The rear end shield of a servo motor fixes the rotor lengthwise and carries the encoder. Datum: the joint face toward the motor; distances run rearward, x and y from the axis.

- Bearing 26 outside, 8 wide, from 0 to 8; 112 N across, 174 N rearward. A 0.7 spring plate, 43 across, holds it from the front with three M2.5 screws at radius 17.8
- Moulded band in front: register 50, 3.3 deep, O-ring in its wall; two tapered pockets at (-29.75, 7) and (-10, -29.75), 2.15 deep, 4.8 to 4.0 wide, 1.55 into the side
- Four M3 tie screws at (26.6, -16.4) and quarter turns; heads 5.5 and washers 6 across, 3.2 high together, must lie below 5.2
- Cover and gasket seat at 5.2; M2.5 screws at (26.2, 16.2) and quarter turns. The gasket has a tongue 5.8 across at (0, -25.4); one rib of the cover, 1.6 by 2.2 at (21.6, 13.4), reaches in to 3.7, so that the cover seats one way only
- Optics holder stands at 6.0: bore 31.15, peg 1.9 across and 1.5 long at (0, -18), three M2.5 screws at radius 21, one of them on +x
- Earthed through the tie screws
- 100,000 a year

Bosses, pockets and lugs on both faces call for die casting in A380; the spigot, joint face, spring plate's recess, bearing seat, rear boss, step and holes are then machined. Spigot and seat are cut in one set-up, so the bearing lines up with the motor.

The plate is 5.2 thick. The seat is 26.01, and a 1.6 lip of 21 bore behind the bearing takes the 174 N. The recess for the spring plate is 0.2 deeper than the joint face, so the bearing stands proud and the plate is bent as its screws pull it flat.

The boss round the seat is 31 across and centres the optics holder. A 48.8 step, 0.8 high, centres gasket and cover and is the holder's foot. The hole for the cover's long rib ends at 3.4, which is 0.3 beyond the rib's tip: if it ended at 3.7, just where the rib does, a rib that is slightly long would hold the cover off its seat. Six spokes, 6 wide, remain between cored pockets; the screws of plate and holder go into them, where there is full metal. The tie heads sit in open pockets with a 1.5 thick seat, and end 0.5 below the gasket. Those seats stay unpainted for the earth.

The model, in build123d:

```python
"""Rear bracket. Die-cast end shield with the locating bearing's seat. Origin on its joint face; +z is toward the motor, so distances rearward are -z."""

from math import atan2, cos, degrees, radians, sin, tan
from build123d import *

BAND_END = 70
BRACKET_END = 75.2
BODY = 59.5
FLAT = 38.4
GROOVE_R = 6.5
EDGE_R = 0.8
TIE_AT = (26.6, -16.4)
TIE_HOLE = 3.4
TIE_SEAT = 1.5
TIE_POCKET_R = 3.3
COVER_SCREW_AT = (26.2, 16.2)
SMALL_D = 2.5
KEYS = [(180, -7), (270, -10)]  # side of the body, and offset along that side
KEY_W = 4.5
KEY_TIP = 3.7
KEY_H = 2
KEY_T = 1.4
CAST_DRAFT = 1.5
CORE_DRAFT = 4
LEAD_IN = 0.3
ROOT_R = 0.5
SPIGOT_PLAY = 0.02  # on the diameter, so the spigot lies within 0.01 of the register's axis
REAR_BEARING = (10, 26, 8, 15.1)
SEAT_H7 = 0.01
REGISTER_D = 50
EARTH_AT = (-15.7, 26.2)
REAR_SPIGOT_H, REAR_SPIGOT_BORE, RETAINER_NIP = 3, 45.6, 0.2
REAR_BOSS_D, REAR_LIP_D, REAR_LIP_T, REAR_STEP_D, REAR_STEP_H = 31, 21, 1.6, 48.8, 0.8
SPOKE_W, SPOKE_POCKET, SPOKE_POCKET_H = 6, (15.8, 22), 3
RETAINER_R = 17.8
RETAINER_TURN = 60
POST_R = 21
PEG_R = 18
PEG_H = 1.5
PEG_HOLES = (2, 2.3)
GASKET_KEY_AT = (0, -25.4)
GASKET_KEY_D = 6
STOP_RIB = (1.6, 2.2)
STOP_RIB_R = 24.6
COVER_KEY_D, COVER_KEY_H = 3, 1.5
UP = (Align.CENTER, Align.CENTER, Align.MIN)
EARTH_TURN, RIB_TURN = (degrees(atan2(y, x)) for x, y in (EARTH_AT, COVER_SCREW_AT))


def slope(angle, depth):
    return depth * tan(radians(angle))


def turned(point, angle):
    a = radians(angle)
    return point[0] * cos(a) - point[1] * sin(a), point[0] * sin(a) + point[1] * cos(a)


def pattern(point, count=4, start=0):
    """A point and its copies at even steps round the shaft."""
    return [turned(point, start + k * 360 / count) for k in range(count)]


def half_section(*points):
    """A closed outline of (radius, z), to be revolved."""
    with BuildSketch(Plane.XZ) as outline:
        with BuildLine():
            Polyline(*points, close=True)
        make_face()
    return outline.sketch


def body_section(z=0, grow=0, edge=EDGE_R):
    with BuildSketch(Plane.XY.offset(z)) as outline:
        Rectangle(BODY + 2 * grow, BODY + 2 * grow)
        with GridLocations(FLAT + BODY, FLAT + BODY, 2, 2):
            RectangleRounded(BODY - 2 * grow, BODY - 2 * grow, GROOVE_R - grow, mode=Mode.SUBTRACT)
        fillet([v for v in outline.vertices() if max(abs(v.X), abs(v.Y)) > BODY / 2 + grow - 0.01], edge)
    return outline.sketch


def corner_pockets(z, corner, radius):
    """Four pockets that each take away one lobe of the body, from a rounded inner corner outward."""
    size = 4 * radius + 6
    with BuildSketch(Plane.XY.offset(z)) as outline:
        with PolarLocations(0, 4):
            with Locations((corner[0] + size / 2, corner[1] + (size if corner[1] > 0 else -size) / 2)):
                RectangleRounded(size, size, radius)
    return outline.sketch


def key_section(side, offset, play=0):
    """A tapered key of the rear bracket, seen from outside the body."""
    face = Plane(origin=(*turned((BODY / 2, offset), side), 0), x_dir=(*turned((0, 1), side), 0), z_dir=(*turned((1, 0), side), 0))
    with BuildSketch(face) as outline:
        Polygon((-KEY_W / 2 - play, 0), (KEY_W / 2 + play, 0), (KEY_TIP / 2 + play, KEY_H + play), (-KEY_TIP / 2 - play, KEY_H + play), align=None)
    return outline.sketch


REAR_T = BRACKET_END - BAND_END
REAR_BOSS_END = REAR_BEARING[2] + REAR_LIP_T
TIE_POCKET = (TIE_AT[0] - TIE_POCKET_R, TIE_AT[1] + TIE_POCKET_R)
SEAL_LEAD = LEAD_IN / tan(radians(30))
COVER_KEY_AT = turned((STOP_RIB_R + STOP_RIB[0] / 2, 0), RIB_TURN)


def tie_pockets(beyond=0):
    """The open pockets for the tie screws' heads."""
    depth = REAR_T + beyond - TIE_SEAT
    lean = slope(CORE_DRAFT, depth)
    with BuildPart() as pockets:
        extrude(corner_pockets(-REAR_T - beyond, (TIE_POCKET[0] - lean, TIE_POCKET[1] + lean), TIE_POCKET_R + lean), depth, taper=CORE_DRAFT)
    return pockets.part


def spoke_pockets(beyond=0):
    """Cored pockets between six spokes"""
    draft = 2 * CORE_DRAFT
    lean = slope(draft, beyond)
    with BuildPart() as pockets:
        with BuildSketch(Plane.XY.offset(beyond)) as outline:
            Circle(SPOKE_POCKET[1] + lean)
            Circle(SPOKE_POCKET[0] - lean, mode=Mode.SUBTRACT)
            with PolarLocations(sum(SPOKE_POCKET) / 2, 6):
                Rectangle(10, SPOKE_W - 2 * lean, mode=Mode.SUBTRACT)
            fillet(outline.vertices(), 1.5 + lean)
        extrude(amount=-SPOKE_POCKET_H - beyond, taper=draft)
        fillet(pockets.edges().group_by(Axis.Z)[0], ROOT_R)
    return pockets.part


def locating_holes(beyond=0):
    """In the rear bracket: a notch for the gasket's tongue, and holes for the cover's long rib and the optics holder's peg,
    both deeper by LEAD_IN than these reach, so that neither bottoms"""
    with BuildPart() as holes:
        for place, d, depth in ((GASKET_KEY_AT, GASKET_KEY_D, REAR_STEP_H), (COVER_KEY_AT, COVER_KEY_D, REAR_STEP_H + COVER_KEY_H + LEAD_IN),
                                ((0, -PEG_R), PEG_HOLES[0], PEG_H + LEAD_IN)):
            with Locations((*place, -REAR_T - REAR_STEP_H - beyond)):
                Cylinder(d / 2, depth + beyond, align=UP)
    return holes.part


spigot, seat, step = (REGISTER_D - SPIGOT_PLAY) / 2, (REAR_BEARING[1] + SEAT_H7) / 2, -REAR_T - REAR_STEP_H
with BuildPart() as bracket:
    extrude(body_section(), -REAR_T, taper=CAST_DRAFT)
    add(tie_pockets(), mode=Mode.SUBTRACT)
    for side, offset in KEYS:
        extrude(key_section(side, offset), -KEY_T)
    # spigot, with a lead-in for the O-ring; step that centres gasket and cover; boss that centres the optics holder
    revolve(half_section((0, 0), (spigot, 0), (spigot, REAR_SPIGOT_H - SEAL_LEAD), (spigot - LEAD_IN, REAR_SPIGOT_H), (0, REAR_SPIGOT_H)))
    revolve(half_section((0, -REAR_T), (REAR_STEP_D / 2, -REAR_T), (REAR_STEP_D / 2, step), (REAR_BOSS_D / 2, step),
                         (REAR_BOSS_D / 2, LEAD_IN - REAR_BOSS_END), (REAR_BOSS_D / 2 - LEAD_IN, -REAR_BOSS_END), (0, -REAR_BOSS_END)))
    # recess for the retainer, bearing seat and lip
    revolve(half_section((0, REAR_SPIGOT_H), (REAR_SPIGOT_BORE / 2, REAR_SPIGOT_H), (REAR_SPIGOT_BORE / 2, -RETAINER_NIP), (seat + LEAD_IN, -RETAINER_NIP),
                         (seat, -RETAINER_NIP - LEAD_IN), (seat, -REAR_BEARING[2]), (REAR_LIP_D / 2, -REAR_BEARING[2]),
                         (REAR_LIP_D / 2, -REAR_BOSS_END), (0, -REAR_BOSS_END)), mode=Mode.SUBTRACT)
    add([spoke_pockets(), locating_holes()], mode=Mode.SUBTRACT)
    with Locations(pattern(TIE_AT)):
        Hole(TIE_HOLE / 2)
    with Locations(pattern(COVER_SCREW_AT), pattern((POST_R, 0), 3), pattern((RETAINER_R, 0), 3, RETAINER_TURN)):
        Hole(SMALL_D / 2)

result = bracket.part
```
